We need the heated frame of a plug-in towel rail: five level bars, 195 mm apart, warmed from inside. Take the lowest bar's axis as height 0 and the rail's middle as x = 0.

A doubled 4 mm heating cable, carrying guards 6 mm thick and 30 mm long, is drawn in from one open mouth at x = 163 on the lowest bar. The other end takes a rubber cap with a 24 mm skirt. Cap, feet and brackets all fit a 24 mm tube. The control housing covers the lowest bar from x = 131 and holds on by two 5.7 mm pegs, front and back, at x = 145. Feet carry the lowest bar at x = -166 and 110. Brackets hold the top bar at x = ±161 and the lowest at x = 51.

Any bar may carry 50 N at any point. 100 W must leave the surface no more than 40 K above the room, at about 13.5 W/m²K. Limits: 600 mm wide, 2 kg. Damp bathroom, low cost, 50,000 a year.

The cable has to go in from one mouth, so the frame is one continuous tube and not a ladder. It is mild steel S235, draw bent and later powder coated, as stainless costs more.

Nine quarter bends of 68 mm radius, all on one die, make the five bars and the turned-down top end. Each pair leaves 59 mm of straight for the bender's clamp, and the level bars are up to 350 mm long. Half-circles of 97.5 mm radius would leave only 291 mm. The top end turns down and has 38 mm of straight, enough for the cap's 24 mm skirt.

The length is 2.97 m and the surface 0.224 m², so 100 W gives a rise of 33 K. With a 1 mm wall the tube weighs 1.7 kg; 1.5 mm would bring 2.5 kg. With 50 N at a bar's far end, the stress is 50 × 486 / 399 = 61 MPa, well under the yield of 235 MPa.

Two 6 mm holes at x = 145 take the housing's pegs. They are the only holes, and the housing covers them.

The part in CadQuery (millimetres):

```python
"""Serpentine. Here z = 0 is the floor, 160 mm below the lowest bar's axis."""

import cadquery as cq

TUBE_D, BEND_R = 24, 68
TUBE_WALL = 1
TUBE_R, BORE_R = TUBE_D / 2, TUBE_D / 2 - TUBE_WALL
BARS, PITCH, SPAN, BAR_Z = 5, 195, 486, 160
TOP_Z = BAR_Z + (BARS - 1) * PITCH
END_X, END_DROP = -239, 106
MOUTH_X = 163
HOUSING_X = 131
PEG_X = 14
PEG_HOLE = 6


def serpentine_line(start_x=MOUTH_X, drop=END_DROP):
    """The tube's centre line, from the housing up to the capped end."""
    corners = [(start_x, BAR_Z)]
    for bar in range(BARS - 1):
        x = SPAN / 2 * (1 if bar % 2 else -1)
        corners += [(x, BAR_Z + bar * PITCH), (x, BAR_Z + (bar + 1) * PITCH)]
    corners += [(END_X, TOP_Z), (END_X, TOP_Z - drop)]
    return cq.Wire.makePolygon([cq.Vector(x, 0, z) for x, z in corners]).fillet(BEND_R)


def tube_along(path):
    mouth = cq.Plane(origin=path.startPoint(), xDir=(0, 0, -1), normal=(-1, 0, 0))
    return cq.Workplane(mouth).circle(TUBE_R).circle(BORE_R).sweep(path)


# Its only holes lie inside the sealed housing
peg_hole = (
    cq.Workplane("XZ", origin=(HOUSING_X + PEG_X, 0, BAR_Z))
    .circle(PEG_HOLE / 2)
    .extrude(TUBE_D, both=True)
)
result = tube_along(serpentine_line()).cut(peg_hole)
```
